A welding torch hangs beside a robot's hand grip, and this piece connects the two. Design for 50 N sideways at the wire tip, 255 mm along z.

Datum: middle of the torch's clamp, z along the torch toward the tip.
- Grip: its end face lies at z = 8, from x = -95 to -58, y within ±21, with the grip on the -z side. Two M5 threads at x = -86 and -72, y = 0. Two 4 mm dowels at (-67, -13) and (-87, 13), 5 mm proud.
- Torch clamp: its tail has a side face at y = -10, from x = -57 to -25, z from -20 to 7.5; its main block starts at x = -25. Two M5 screws pass along y at x = -34 and -48, z = -5, into the tail. Two 4 mm dowels at (x, z) = (-30, 2.5) and (-52, -13) reach 6 mm beyond the face.
- Spatter and heat nearby. 300 a year.

The two mating faces stand square to each other, so I make an L: a plate 12 mm thick over the grip's end, and a cheek 11 mm thick down the side of the clamp's tail. It is milled from one block of 6061, because a joint at the corner could shift the taught wire tip.

The sideways push bends the cheek most. At the screws 20.5 mm of its length remain, so 50 x 260 / 413 = 31 MPa, low for this alloy. The plate's screw heads sink 5.2 mm and lie below the surface.

Dowels place both joints, so the torch comes back to nearly the same place. On the grip's side one dowel has a round hole and the other a slot that points at the first. The clamp's dowels are pressed into the cheek. A gap of 0.5 mm to the clamp's block keeps contact on the located faces only. Black paint finishes it.

The model, in OpenSCAD:

```openscad
// Holder arm.

$fn = 96;
eps = 0.01;

PIN_SLOT = 2;  // the second dowel of a pair stands in a slot, so much longer and wider than itself
PIN_PLAY = 0.03;
CLEAR_M5 = 5.5;
GRIP_WIDTH = 42;
BLOCK = 50;
BLOCK_HEIGHT = 40;
ARM_TOP = 8;
ARM_BACK = -95;
CHEEK = 11;
TAIL = -57;
CLAMP_SCREWS = [-34, -48];
CLAMP_PINS = [[-30, 2.5], [-52, -13]];
CLAMP_PIN_DEPTH = 7;
ARM_SCREWS = [-86, -72];
ARM_PINS = [[-67, -13], [-87, 13]];
ARM_PIN_DEPTH = 7;

TAIL_NEAR = CHEEK - GRIP_WIDTH / 2;
low = BLOCK_HEIGHT / 2;
near = -GRIP_WIDTH / 2;
front = -BLOCK / 2 - 0.5;

module slab(x0, x1, y0, y1, z0, z1) {
    translate([x0, y0, z0]) cube([x1 - x0, y1 - y0, z1 - z0]);
}

// A hole from z = 0 downward that ends in the drill's point; the counterbore is a diameter.
module drilled(d, depth, counterbore = 0, sunk = 0, point = 140) {
    rotate_extrude()
        polygon([
            [0, eps], [d / 2, eps], [d / 2, -depth],
            [0, -depth - d / 2 * tan(90 - point / 2)]
        ]);
    if (counterbore > 0)
        translate([0, 0, -sunk]) cylinder(d = counterbore, h = sunk + eps);
}

// For a pair of dowels, cut toward +z: a reamed hole for the first, and for the second a slot that points at it, so that their distance may scatter.
module pin_seats(d, depth, pins) {
    way = pins[1] - pins[0];
    translate(pins[0]) rotate([180, 0, 0]) drilled(d, depth);
    translate([pins[1].x, pins[1].y, -eps])
        rotate(atan2(way.y, way.x))
            linear_extrude(depth + eps)
                hull()
                    for (u = [-1, 1] * PIN_SLOT / 2)
                        translate([u, 0]) circle(d = d + PIN_PLAY);
}

// z along -y, points given as (x, z)
module side() {
    rotate([90, 0, 0]) children();
}

difference() {
    union() {
        slab(ARM_BACK, front, near, -near, ARM_TOP, low);
        slab(TAIL, front, near, near + CHEEK, 2 - low, low);
    }

    for (u = ARM_SCREWS)
        translate([u, 0, low]) drilled(CLEAR_M5, low - ARM_TOP, 9.5, 5.2);

    side()
        for (u = CLAMP_SCREWS)
            translate([u, -5, 0]) cylinder(d = CLEAR_M5, h = -near + eps);

    translate([0, 0, ARM_TOP]) pin_seats(4, ARM_PIN_DEPTH, ARM_PINS);

    side()
        for (p = CLAMP_PINS)
            translate([p.x, p.y, -TAIL_NEAR])
                rotate([180, 0, 0]) drilled(4, CLAMP_PIN_DEPTH);
}
```
